Design the cover that closes a micro servo from below and carries its screw heads, 10,000 a year; x is from mid-body, z from the cover's underside, in mm. It meets a 23 x 12 case at z 3.5, whose round-ended spigot, 10.94 wide with centres at x ±5.4, reaches down to z 2.7, and it is held by four M1.4 screws at x ±10.25, y ±4.75 with heads 2.5 x 0.8 that may not stand out below. Inside lie a 10 mm motor at x −5.4 that ends at z 1.4 with wires under it down to z 0.65, a board whose underside is at z 1.9 with parts below it, and the lower half of a lead grommet centred at z 3.3, with a neck 5.2 wide and 2.8 high, squeezed to 2.4, through the end wall and a 6.8 x 4 flange from x 9.7 to 10.9. A 0.1 mm film glued to the cover's floor insulates the wires, and a foam pad on it, 1.8 thick and squeezed to 1.3, holds the board up against the spigot.

The cover has to be thin under the wires and firm under four screw heads. Milling it from 6061-T6 bar gives both, and it is anodised black.

It is hollowed in two steps. A tray 11 mm wide goes down to z 1.3 and locates the spigot with 0.06 mm of play across. A sump 9.8 mm wide goes on to z 0.5, for the wires and the board's parts, and leaves a 0.5 mm floor.

The screw heads sit in corner recesses of 3.2 mm, 0.85 deep, so they end 0.05 inside the underside. The recesses must stay below the tray's floor, because at that height they would break into it. Beside the narrower sump 0.29 mm of wall remains. Under each head 2.65 mm of metal is clamped.

The grommet's notch has a square-shouldered pocket behind it, so a pull on the lead bears on the 0.6 mm end wall.

The part in build123d (millimetres):

```python
"""Bottom cover."""

from math import cos, radians, tan
from typing import NamedTuple
from build123d import *

LENGTH = 23
WIDTH = 12
CORNER_R = 0.8
LOWER_SEAM = 3.5
EDGE_BREAK = 0.1
LEAD_IN, LEAD_ANGLE = 0.3, 30  # length and flank of the cones that lead one part into another
LEAD_W = LEAD_IN * tan(radians(LEAD_ANGLE))
OUTPUT_X = 5.8
SCREW_INSET, SCREW_HOLE_D, RECESS_D, RECESS_H = 1.25, 1.6, 3.2, 0.85
SCREWS = [(a * (LENGTH / 2 - SCREW_INSET), b * (WIDTH / 2 - SCREW_INSET)) for a, b in ((1, 1), (-1, 1), (-1, -1), (1, -1))]


class Teeth(NamedTuple):
    """Involute teeth of the servo's gears, whose pitch radii place the motor. Addendum and root fillet are in modules."""
    module: float
    count: int
    shift: float
    pressure_angle: float
    backlash: float = 0
    addendum: float = 0.9
    root_fillet: float = 0.35

    @property
    def pitch_r(self):
        return self.module * self.count / 2

    @property
    def base_r(self):
        return self.pitch_r * cos(radians(self.pressure_angle))

    @property
    def tip_r(self):
        return self.pitch_r + self.module * (self.addendum + self.shift)

    @property
    def root_r(self):
        return self.tip_r - self.module * (2 * self.addendum + 0.25)


def pair(module, pinion_count, wheel_count, shift, pressure_angle, backlash):
    """A pinion that is shifted outward, and its wheel, whose teeth give up the backlash."""
    return Teeth(module, pinion_count, shift, pressure_angle), Teeth(module, wheel_count, -shift, pressure_angle, backlash)


FAST, LOADED = (0.45, 20), (0.3, 25)  # shift and pressure angle
BACKLASH, MOTOR_BACKLASH = 0.02, 0.05  # the second takes up the motor's place in its seat
MOTOR_PINION, WHEEL_1 = pair(0.2, 9, 40, *FAST, MOTOR_BACKLASH)
PINION_3, OUTPUT_WHEEL = pair(0.3, 10, 32, *LOADED, BACKLASH)
MIDDLE_X = OUTPUT_X - OUTPUT_WHEEL.pitch_r - PINION_3.pitch_r
MOTOR_X = MIDDLE_X - WHEEL_1.pitch_r - MOTOR_PINION.pitch_r
TRAY_PITCH = -2 * MOTOR_X
TRAY_D = 11
TRAY_Z = 1.3
SUMP_D = 9.8
FLOOR_T = 0.5
BOARD_Z = 1.9
BOARD_T = 0.8
BOARD_TOP = SPIGOT_Z = BOARD_Z + BOARD_T
CORE_D = 1.2
LEAD_Z = BOARD_TOP + CORE_D / 2
NOTCH_W = 5.2
NOTCH_H = 2.4
LIP, FLANGE_T, FLANGE_R = 0.8, 1.2, 0.4  # the grommet's flange stands out by the lip all round the notch
FLANGE_W, FLANGE_H, FLANGE_FACE = NOTCH_W + 2 * LIP, NOTCH_H + 2 * LIP, (TRAY_PITCH + TRAY_D) / 2
FLANGE_X, FLANGE_POCKET_L, FLANGE_POCKET_W = FLANGE_FACE - FLANGE_T, 2.8, FLANGE_W + 0.1
UP = (Align.CENTER, Align.CENTER, Align.MIN)


def level(z):
    return Plane.XY.offset(z)


def rim(part, z):
    """The edges of a part that lie at height z."""
    return part.edges().filter_by(lambda e: abs(e.bounding_box().min.Z - z) < 1e-4 and abs(e.bounding_box().max.Z - z) < 1e-4)


def pocket(x_from, x_to, d, mouth, floor):
    """The room of a round-ended pocket between two centres, with a lead-in at its mouth."""
    way = 1 if floor > mouth else -1
    with BuildPart() as room:
        for width, depth, taper in ((d, abs(floor - mouth), 0), (d + 2 * LEAD_W, LEAD_IN, LEAD_ANGLE)):
            with BuildSketch(Plane(((x_from + x_to) / 2, 0, mouth), x_dir=(1, 0, 0), z_dir=(0, 0, way))):
                SlotCenterToCenter(x_to - x_from, width)
            extrude(amount=depth, taper=taper)
    return room.part


def grommet_room():
    """The notch for the grommet's neck, and the square-shouldered pocket for its flange; each lower shell has half of it."""
    with BuildPart() as room:
        with Locations((LENGTH / 2, 0, LEAD_Z)):
            Box(2 * (LENGTH / 2 - FLANGE_X), NOTCH_W, NOTCH_H)
        with BuildSketch(level(LEAD_Z)):
            with Locations((FLANGE_FACE - FLANGE_POCKET_L / 2, 0)):
                RectangleRounded(FLANGE_POCKET_L, FLANGE_POCKET_W, FLANGE_R)
        extrude(amount=FLANGE_H / 2, both=True)
    return room.part


with BuildPart() as cover:
    with BuildSketch():
        RectangleRounded(LENGTH, WIDTH, CORNER_R)
    extrude(amount=LOWER_SEAM)
    chamfer(rim(cover, 0) + rim(cover, LOWER_SEAM), EDGE_BREAK)
    # Tray for motor and board, and the sump for the wires and parts under them
    add(pocket(-TRAY_PITCH / 2, TRAY_PITCH / 2, TRAY_D, LOWER_SEAM, TRAY_Z), mode=Mode.SUBTRACT)
    with BuildSketch(level(FLOOR_T)):
        SlotCenterToCenter(TRAY_PITCH, SUMP_D)
    extrude(amount=TRAY_Z - FLOOR_T, mode=Mode.SUBTRACT)
    add(grommet_room(), mode=Mode.SUBTRACT)
    # Corner recesses for the screw heads
    with Locations(*SCREWS):
        Cylinder(RECESS_D / 2, RECESS_H, align=UP, mode=Mode.SUBTRACT)
        Hole(SCREW_HOLE_D / 2)

result = cover.part
```
